- **Job:** one of two passing blades in one-hand garden snips. It cuts green stems up to 10 mm and guides the lock's pin.
- **Datum:** pivot centre; x toward the handles, y toward the lock, z = 0 where the blades meet. This blade lies on the +z side.
- **Bolt:** 7.92 mm round shoulder, 2.6 mm long, under a 14.5 mm head. The blade swings 34° on it.
- **Other blade, shut:** edge from (-75.5, -1.3) to (-10.5, -5.8).
- **Handle:** a slot along a line raised 15° from x, starting 14 mm out and ending 39.1 mm out. At its end it spans 1.2 to 8.35 mm across the line. Two M4 screws enter from -z at 21.7 and 35 mm along, 4.7 mm across.
- **Lock pin:** 3 mm, centre 9.8 mm across the line, moving from 16 to 9 mm along. It is pressed toward the line with 150 N.
- **Loads:** 200 N from the hand at x = 85; 850 N on the edge 20 mm out.
- **Edge:** straight, at least 55 mm. Wet, sappy work.
- **Quantity:** 50,000 a year.

Sap and rain call for stainless steel, and a lasting edge for one that hardens, so I use 420. At this volume it is blanked from strip, drilled and tapped soft, hardened, then ground to 2.8 mm.

The edge runs about 64 mm and overlaps the other by 2.8 mm at the tips when shut. Its 22.5° bevel is on the outside only, so the inner faces can pass. The inner face bows 0.2 mm toward the other blade from heel to tip, which makes the edges press where they cross. A 0.3 mm relief behind the edge holds sap and cuts rubbing.

The 8 mm bore leaves 0.08 mm of play on the bolt. The tang's end has 0.1 mm to spare at each edge of the handle's slot. At the first screw hole, 200 N × 65 mm / 22 mm³ gives at most about 590 MPa, safe for hardened 420.

A 3.3 mm slot, open toward the handle, takes the pin. Its sides lie along the pin's travel, so the 150 N cannot drive the pin out. The spine is broken at 45°.

The model, in FreeCAD:

```python
"""Front blade."""

from math import cos, radians, sin, tan

import FreeCAD as App
import Part
from FreeCAD import Vector

RAKE = 15  # of both tangs and of the lock's track, away from the tool's axis


def raked(corners, angle=RAKE):
    """Corners given along and across a raked line, in the tool's coordinates."""
    c, s = cos(radians(angle)), sin(radians(angle))
    return [(u * c - v * s, u * s + v * c, *rest) for u, v, *rest in corners]


PIN_D, PIN_U, PIN_V, LOCK_TRAVEL, PIN_SLOT = 3, 16, 9.8, 7, 3.3
SLOT_LOW, SLOT_END = PIN_V - PIN_D / 2 - 0.05, PIN_U - LOCK_TRAVEL - PIN_D / 2 - 0.05
SLOT_HIGH = SLOT_LOW + PIN_SLOT
BORE = 8
BLADE_T, RELIEF_DEPTH = 2.8, 0.3
SET = 0.2  # each blade bows so far across the other, in one arc from heel to tip, so that the edges press only where they cross
HEEL, BEVEL, SPINE_BREAK = -10.5, 22.5, 1.2
FRONT_EDGE, REAR_EDGE = [(HEEL, 7.4), (-74.5, 1.5)], [(-75.5, -1.3), (HEEL, -5.8)]
SET_LENGTH = HEEL - REAR_EDGE[0][0]
FRONT_SPINE = [(-74.5, -1.3, 1.2), (9.6, -9.7, 11.3), (13.4, 3.45, 0.5)]
FRONT_BROW = [(-0.6, 14.9, 12), (-7.2, 7, 5), (-10.2, 6.6, 0.3)]
FRONT_TANG = [(39, 1.3, 2.5), (39, SLOT_LOW, 2.5)]
FINGER = [(SLOT_END, SLOT_LOW, 1.6), (SLOT_END, SLOT_HIGH, 1.6), (12, SLOT_HIGH, 1.2), (12, 14.1, 1.3)]
FRONT_BLADE = [*FRONT_SPINE, *raked(FRONT_TANG + FINGER), *FRONT_BROW, (*FRONT_EDGE[0], 0.3), (*FRONT_EDGE[1], 0.5)]
FRONT_RELIEF = [(-57, 0.7, 0.8), (-33, -2.6, 150), (-11.3, -4.2, 1.6), (-11.3, 4.8, 1.6)]
SCREW_D = 4
SCREW_SPACING = 13.3
UPPER_SCREWS = raked([(21.7 + n * SCREW_SPACING, 4.7) for n in range(2)])


def rounding(before, corner, after):
    """Start, middle and end of the arc that rounds a corner (x, y, radius)."""
    p, r = Vector(*corner[:2]), corner[2]
    u = (Vector(*before[:2]) - p).normalize()
    v = (Vector(*after[:2]) - p).normalize()
    half = u.getAngle(v) / 2
    return (
        p + u * (r / tan(half)),
        p + (u + v).normalize() * (r / sin(half) - r),
        p + v * (r / tan(half)),
    )


def outline(corners):
    """A closed outline with rounded corners."""
    arcs = [rounding(corners[i - 1], c, corners[(i + 1) % len(corners)]) for i, c in enumerate(corners)]
    edges = []
    last = arcs[-1][2]
    for start, middle, end in arcs:
        edges += [Part.makeLine(last, start), Part.Arc(start, middle, end).toShape()]
        last = end
    return Part.Face(Part.Wire(edges))


def bevel(edge, start, angle):
    """What a wheel takes off a blade's outer face, left of a path: from the height start, rising at angle."""
    origin = Vector(*edge[0][:2])
    path, last = [], origin
    for before, corner, after in zip(edge, edge[1:], edge[2:]):
        a, b, c = rounding(before, corner, after)
        path += [Part.makeLine(last, a), Part.Arc(a, b, c).toShape()]
        last = c
    path.append(Part.makeLine(last, Vector(*edge[-1][:2])))

    heading = (Vector(*edge[1][:2]) - origin).normalize()
    left = Vector(-heading.y, heading.x, 0)
    slope, rise = tan(radians(angle)), BLADE_T + 0.2
    corners = [(-0.6, start - 0.6 * slope), ((rise - start) / slope, rise), (-0.6, rise)]
    points = [origin + left * u + Vector(0, 0, z) for u, z in corners]
    profile = Part.makePolygon(points + points[:1])
    return Part.Wire(path).makePipeShell([profile], True, False, 1)


def run_out(a, b, by):
    """The point so far past b, coming from a."""
    a, b = Vector(*a[:2]), Vector(*b[:2])
    point = b + (b - a).normalize() * by
    return point.x, point.y


def on_set(edge, way):
    """A cutting edge's line, moved in by what the set adds to its bevel, so that the edge stays sharp."""
    return [(x, y + way * (HEEL - x) * SET / SET_LENGTH / tan(radians(BEVEL))) for x, y in edge]


BREAK = (BLADE_T - SPINE_BREAK, 45)
FRONT_BEVELS = [(on_set([FRONT_EDGE[0], run_out(*FRONT_EDGE, 3)], -1), 0, BEVEL),
                ([*FRONT_SPINE[:2], run_out(*FRONT_SPINE[1:], -1.5)], *BREAK),
                ([(8, 18.6), *FRONT_BROW], *BREAK)]


def bow(x):
    """How far a blade's inner face stands across the hubs' plane."""
    return SET * ((HEEL - x) / SET_LENGTH) ** 2


def face_side():
    """All that lies toward the other blade from the inner face, which follows the set."""
    heel, middle, end = [Vector(x, -40, -bow(x)) for x in (HEEL, HEEL - 40, HEEL - 80)]
    arc = Part.Arc(heel, middle, end).toShape()
    rest = Part.makePolygon([end, Vector(HEEL - 80, -40, -20), Vector(60, -40, -20), Vector(60, -40, 0), heel])
    return Part.Face(Part.Wire([arc, *rest.Edges])).extrude(Vector(0, 80, 0))


def slab(corners, depth):
    """A rounded outline, filled to the depth on both sides of the hubs' plane."""
    return outline(corners).extrude(Vector(0, 0, 2 * depth)).translated(Vector(0, 0, -depth))


part = slab(FRONT_BLADE, BLADE_T)
for x, y, d in [(0, 0, BORE), *[(x, y, SCREW_D) for x, y in UPPER_SCREWS]]:
    part = part.cut(Part.makeCylinder(d / 2, 2 * BLADE_T + 2, Vector(x, y, -BLADE_T - 1)))
part = part.cut(face_side())
part = part.cut(slab(FRONT_RELIEF, RELIEF_DEPTH))
for edge, start, angle in FRONT_BEVELS:
    part = part.cut(bevel(edge, start, angle))

result = part.removeSplitter()
Part.show(result)
```
